A quadcopter's radio antenna is a T: a thin wire 152 mm across with a moulded body in the middle. It has to lie crosswise under one of the arms, and this piece keeps it there.

- Arm: flat underside, 12.6 mm wide and 5 mm thick.
- Antenna: the body is 4 mm in diameter and straight for 12.5 mm to each side of the middle. A stub 3 mm in diameter leaves it at right angles, along the arm, and ends 7 mm from the body's axis.
- Two crossed cable ties, each 1 mm thick, go round arm and piece. They overlap underneath.
- The ground is 7 mm below the arm when the aircraft stands.
- Vibration and hard landings must not shift the antenna or cut into it.
- Dry weather, -10 to 40 °C; 3,000 a year.

Ground clearance rules this piece. Of the 7 mm under the arm, two layers of tie take 2, so the clip may be at most 5 mm deep. I make it 4.8.

It is a small TPU saddle, 10 mm along the arm and 15.6 mm across. TPU holds the antenna without cutting it and does not slip under the ties. A mould forms the grooves in the same shot.

The arm sits between two lips 2 mm high. The seat is 12.4 mm wide at its foot, 0.2 mm less than the arm, and opens upward as a lead-in.

Below the seat runs a T of grooves, open at the top, so the antenna drops in and the arm closes it. The cross groove is 3.8 mm for the 4 mm body and grips it. The one for the stub is 3.2 mm and leaves it free. A floor of 0.9 mm remains under the body. The mould parts at the seat, and its upper half forms both grooves.

The part in CadQuery (millimetres):

```python
"""Antenna clip. A saddle under the arm, whose underside lies at z = 0."""

import math
import cadquery as cq

LEAD_IN = 0.3
DRAFT = 0.6  # degrees, on all mouldings
GRIP = 0.2  # by which a soft moulding is narrower than what it holds
SHANK_W = 12.6
T_BODY_D = 4
T_STUB_D = 3
CLIP_L, CLIP_H, CLIP_LIP_T, CLIP_LIP_H = 10, 4.8, 1.5, 2
CLIP_W = SHANK_W + 2 * CLIP_LIP_T


def clip_grooves(beyond):
    """The T of grooves in which the antenna lies; they open upward and run out so far beyond the clip."""
    slope = math.tan(math.radians(DRAFT))
    grooves = cq.Workplane("XY")
    for plane, d, amount, both in (("XZ", T_BODY_D - GRIP, CLIP_W / 2 + beyond, True), ("YZ", T_STUB_D + GRIP, -CLIP_L / 2 - beyond, False)):
        top = d / 2 + slope * (T_BODY_D / 2 + CLIP_LIP_H)
        groove = (
            cq.Workplane(plane)
            .moveTo(-d / 2, -T_BODY_D / 2)
            .threePointArc((0, -(T_BODY_D + d) / 2), (d / 2, -T_BODY_D / 2))
            .lineTo(top, CLIP_LIP_H)
            .lineTo(-top, CLIP_LIP_H)
            .close()
            .extrude(amount, both=both)
        )
        grooves = grooves.add(groove)
    return grooves.combine()


# the arm's seat, between lips with a lead-in
seat = (
    cq.Workplane("YZ")
    .polyline([
        ((GRIP - SHANK_W) / 2, 0),
        ((SHANK_W - GRIP) / 2, 0),
        (SHANK_W / 2 + LEAD_IN, CLIP_LIP_H),
        (-SHANK_W / 2 - LEAD_IN, CLIP_LIP_H),
    ])
    .close()
    .extrude(CLIP_L, both=True)
)

clip = (
    cq.Workplane("XY")
    .rect(CLIP_L, CLIP_W)
    .extrude(CLIP_LIP_H, taper=DRAFT)
    .union(cq.Workplane("XY").rect(CLIP_L, CLIP_W).extrude(-CLIP_H, taper=DRAFT))
    .cut(seat)
    .cut(clip_grooves(1))
)

result = clip
```
